This housing carries twelve electrical contacts beside the arm half of a tool changer. Datum: centre of its contact face, z = 0, with z toward the arm; x points away from the changer.

- The changer's side is a flat at x -15, with two M3 threads at y ±13.2, z 7.5, each 8.5 deep.
- Inside goes a circuit board, 18.2 x 18 x 1.6, its underside at z 6, with fixing holes at x ±6.7, y 5. Below it hangs a contact block 7 x 17.4, down to z 1.9, that the other half's spring pins must reach. Above it stands a socket 5.5 high.
- A lid 21 x 38 closes the top with four M2 screws at x ±5.5, y ±14.4.
- A cable 6.3 mm across leaves toward +y, halfway into the lid.

The housing itself should not rise above z 13.7, level with the arm's face. It rides on a moving arm; 300 a year.

At 300 a year a mould is out, so the housing is milled from 6061 and anodised. Every pocket opens up or down for a plain end mill.

The face is 21 x 38, with a window 7.2 x 17.6 for the contact block. The block stays behind the face, which guards the contacts. The board sits on a ledge at z 6. A 0.4 mm relief in that ledge keeps metal off its tracks. Both M2 board screws are on the cable side, so the board fits one way only.

Two ears reach back to x -15 and bear on the changer. Long M3 screws run through them beside the board, their heads sunk 3.2 mm into the outer side. The lid's threads are only 3.1 mm deep, because the M3 holes pass underneath.

At 13.7 mm the housing ends level with the arm's face. Half of a 6 mm cable hole lies in its top edge; the lid closes the other half and grips the cable.

The part in CadQuery (millimetres):

```python
"""Robot module housing."""

from math import radians, tan
import cadquery as cq

PITCH = {2: 0.4, 2.5: 0.45, 3: 0.5, 4: 0.7, 5: 0.8}  # ISO 261 coarse threads
DRILL_POINT = 140
EDGE = 0.3  # broken edges and hole mouths
SIDES = (1, -1)
WIDTH = 63
MOUNT_Y = 13.2
MOUNT_Z = 7.8
ROBOT_H = 14
MODULE_X, MODULE_L, MODULE_W, MODULE_R, MODULE_GAP = 46.5, 21, 38, 4.5, 0.3
ROBOT_MODULE_H = ROBOT_H - MODULE_GAP
EAR_Y, EAR_Z, EAR_R = 10, 4.2, 1.6
MOUNT_HOLE, MOUNT_HEAD, MOUNT_HEAD_DEPTH = 3.2, 6, 3.2
CABLE_D, CABLE_MOUTH = 6, 0.6  # the lid clamps a cable of 12 x 0.14 mm2, 6.3 across, in the outer half of this split hole
LID_SCREWS = [(x * 5.5, y * 14.4) for x in SIDES for y in SIDES]
LID_THREAD = 3.1
BLOCK_L, BLOCK_W, BLOCK_H, BLOCK_R, BLOCK_PLAY = 7, 17.4, 6, 1.5, 0.1
BOARD_L = 18.2
BOARD_W = 18
BOARD_R = 2.4
BOARD_PLAY = 0.2
BOARD_SCREW_X, BOARD_SCREW_Y, BOARD_THREAD = 6.7, 5, 4.1  # both at the cable's end, so that a board fits one way only
RELIEF_L, RELIEF_DEPTH = 9.8, 0.4  # keeps the housing off the board's tracks
ROBOT_CABLE = 1  # the side on which the module's cable leaves


def holes(plane, points, *steps, mouth=EDGE, point=False):
    """Cutters for stepped holes, (diameter, depth) by (diameter, depth), into the plane at the points."""
    outline, top = [(0, 0)], 0
    if mouth:
        outline, top = outline + [(steps[0][0] / 2 + mouth, 0)], mouth
    for d, depth in steps:
        outline, top = outline + [(d / 2, -top), (d / 2, -depth)], depth
    outline.append((0, -top - point * steps[-1][0] / 2 / tan(radians(DRILL_POINT / 2))))
    cutter = cq.Workplane("XZ").polyline(outline).close().revolve(360, (0, 0), (0, 1)).val()
    return cq.Workplane(plane).pushPoints(points).eachpoint(lambda loc: cutter.moved(loc), True)


def core_depth(m, thread):
    """How deep the core of a blind thread is drilled."""
    return thread + 1.6 * PITCH[m]


def tap_holes(z, points, m, thread, mouth=0.2):
    plane = cq.Plane(origin=(0, 0, z), normal=(0, 0, 1))
    return holes(plane, points, (m, thread), (m - PITCH[m], core_depth(m, thread)), mouth=mouth, point=True)


def rounded_prism(z0, z1, *corners):
    """A prism from z0 to z1 through corners (x, y, radius)."""
    prism = cq.Workplane("XY", origin=(0, 0, z0)).polyline([c[:2] for c in corners]).close().extrude(z1 - z0)
    for x, y, r in corners:
        prism = prism.edges("|Z").edges(cq.selectors.NearestToPointSelector((x, y, (z0 + z1) / 2))).fillet(r)
    return prism


def rounded_box(z0, z1, length, width, r0, r1):
    """A centred box from z0 to z1, with corners r0 at -x and r1 at +x."""
    x, y = length / 2, width / 2
    return rounded_prism(z0, z1, (-x, -y, r0), (x, -y, r1), (x, y, r1), (-x, y, r0))


EAR_X = WIDTH / 2 - MODULE_X


def housing_back(z0, z1):
    """The back of a housing, with the two ears that bear on the changer."""
    x, y = MODULE_L / 2, MODULE_W / 2
    return rounded_prism(z0, z1, (x, -y, MODULE_R), (x, y, MODULE_R), (EAR_X, y, EAR_R), (EAR_X, EAR_Y, 0.5),
                         (-x, EAR_Y, EAR_R), (-x, -EAR_Y, EAR_R), (EAR_X, -EAR_Y, 0.5), (EAR_X, -y, EAR_R))


def board_room(z0, z1):
    r = BOARD_R + BOARD_PLAY
    return rounded_box(z0, z1, BOARD_L + 2 * BOARD_PLAY, BOARD_W + 2 * BOARD_PLAY, r, r)


def board_relief(z0, z1):
    r = BOARD_R + BOARD_PLAY
    return rounded_box(z0, z1, RELIEF_L, BOARD_W + 2 * BOARD_PLAY, r, r)


def board_screws(cable_side):
    return [(side * BOARD_SCREW_X, cable_side * BOARD_SCREW_Y) for side in SIDES]


def contact_window(z0, z1):
    r = BLOCK_R + BLOCK_PLAY
    return rounded_box(z0, z1, BLOCK_L + 2 * BLOCK_PLAY, BLOCK_W + 2 * BLOCK_PLAY, r, r)


def cable_hole(z, side):
    plane = cq.Plane(origin=(0, side * MODULE_W / 2, z), normal=(0, side, 0))
    return holes(plane, [(0, 0)], (CABLE_D, (MODULE_W - BOARD_W) / 2 + 1), mouth=CABLE_MOUTH)


height = ROBOT_MODULE_H
cable_side = ROBOT_CABLE

mount_plane = cq.Plane(origin=(MODULE_L / 2, 0, MOUNT_Z - MODULE_GAP), xDir=(0, 1, 0), normal=(1, 0, 0))
mount_holes = holes(mount_plane, [(side * MOUNT_Y, 0) for side in SIDES],
                    (MOUNT_HEAD, MOUNT_HEAD_DEPTH), (MOUNT_HOLE, MODULE_L / 2 - EAR_X), mouth=0)

result = (
    rounded_box(0, EAR_Z, MODULE_L, MODULE_W, EAR_R, MODULE_R)
    .faces("<Z").edges().chamfer(EDGE)
    .union(housing_back(EAR_Z, height))
    .cut(board_room(BLOCK_H, height))
    .cut(board_relief(BLOCK_H - RELIEF_DEPTH, BLOCK_H))
    .cut(contact_window(0, BLOCK_H))
    .cut(tap_holes(BLOCK_H, board_screws(cable_side), 2, BOARD_THREAD, mouth=0))
    .cut(tap_holes(height, LID_SCREWS, 2, LID_THREAD))
    .cut(mount_holes)
    .cut(cable_hole(height, cable_side))
)
```
